A geared model airplane drive needs a shaft to hold its rotating stack together. Measured from the front face of the front bearing, the stack is:

- 0 to 18 mm: two ball bearings, 2 mm bore and 2.5 wide, with a spacer between. Inner rings are 3.2 mm outside.
- 18 to 28.5: spur gear, bore 2.04. From 19.2 on, its bore has a flat 0.72 mm from the axis. Its dog reaches on to 30.8 inside the propeller, and drives it.
- 28.5 to 35.5: propeller, bore 2.12.
- 35.5 to 38: washer and M2 lock nut.

The nut clamps everything against the front inner ring. The shaft must not turn while the nut is tightened with a hand on the propeller. Torque peaks at 15 mN·m at up to 8,400 rpm, outdoors. 20,000 a year.

The front end needs a stop and the rear a thread, which is what a headed pin offers. At this volume it is cold headed from stainless steel 304, its M2 thread rolled, and the 2 mm diameter ground for the bearings.

The head is 3.2 mm across, as large as the inner ring, so it cannot touch the shield or the outer ring. It is 0.9 mm high. The shank is 39 mm long and stands 1 mm out of the nut, so the locking part is fully engaged.

A flat 0.7 mm from the axis keys the shaft to the gear. It starts at 18.5 mm, so both bearings sit on full round shaft, and runs out through the end, so the gear slides on from behind.

Strength is no issue. The drive's 15 N·mm goes from the gear's dog straight to the propeller, so the nut loads the shaft most. Tightened to, say, 50 N·mm, it pulls with about 125 N at a friction factor of 0.2. In the thread's 1.5 mm core that is 71 MPa of tension and at most 75 MPa of shear, together about 150 MPa, and even soft 304 yields only at about 205 MPa.

CAD program (build123d, mm):

```python
"""Propeller shaft."""

from build123d import *

TUBE_L = 18
SHAFT_D, SHAFT_L, SHAFT_HEAD, SHAFT_HEAD_H, SHAFT_THREAD = 2, 39, 3.2, 0.9, 5
SHAFT_FLAT = 0.7
SHAFT_FLAT_FROM = TUBE_L + 0.5


def turned(profile):
    """A body of revolution about z, from a profile of (radius, z)."""
    with BuildPart() as body:
        with BuildSketch(Plane.XZ):
            Polygon(*profile, align=None)
        revolve(axis=Axis.Z)
    return body.part


def shaft_profile(d, threaded):
    """Head at z < 0; threaded is the diameter of its tip."""
    neck = SHAFT_L - SHAFT_THREAD
    tip = [(d / 2, neck - 0.3), (threaded / 2, neck)] if threaded != d else []
    return [(0, -SHAFT_HEAD_H), (SHAFT_HEAD / 2 - 0.2, -SHAFT_HEAD_H), (SHAFT_HEAD / 2, 0.2 - SHAFT_HEAD_H), (SHAFT_HEAD / 2, 0), (d / 2, 0),
            *tip, (threaded / 2, SHAFT_L - 0.2), (threaded / 2 - 0.15, SHAFT_L), (0, SHAFT_L)]


with BuildPart() as shaft:
    add(turned(shaft_profile(SHAFT_D, SHAFT_D)))
    with Locations((SHAFT_FLAT, 0, SHAFT_FLAT_FROM)):
        Box(SHAFT_D, SHAFT_D, SHAFT_L, align=(Align.MIN, Align.CENTER, Align.MIN), mode=Mode.SUBTRACT)

result = shaft.part
```
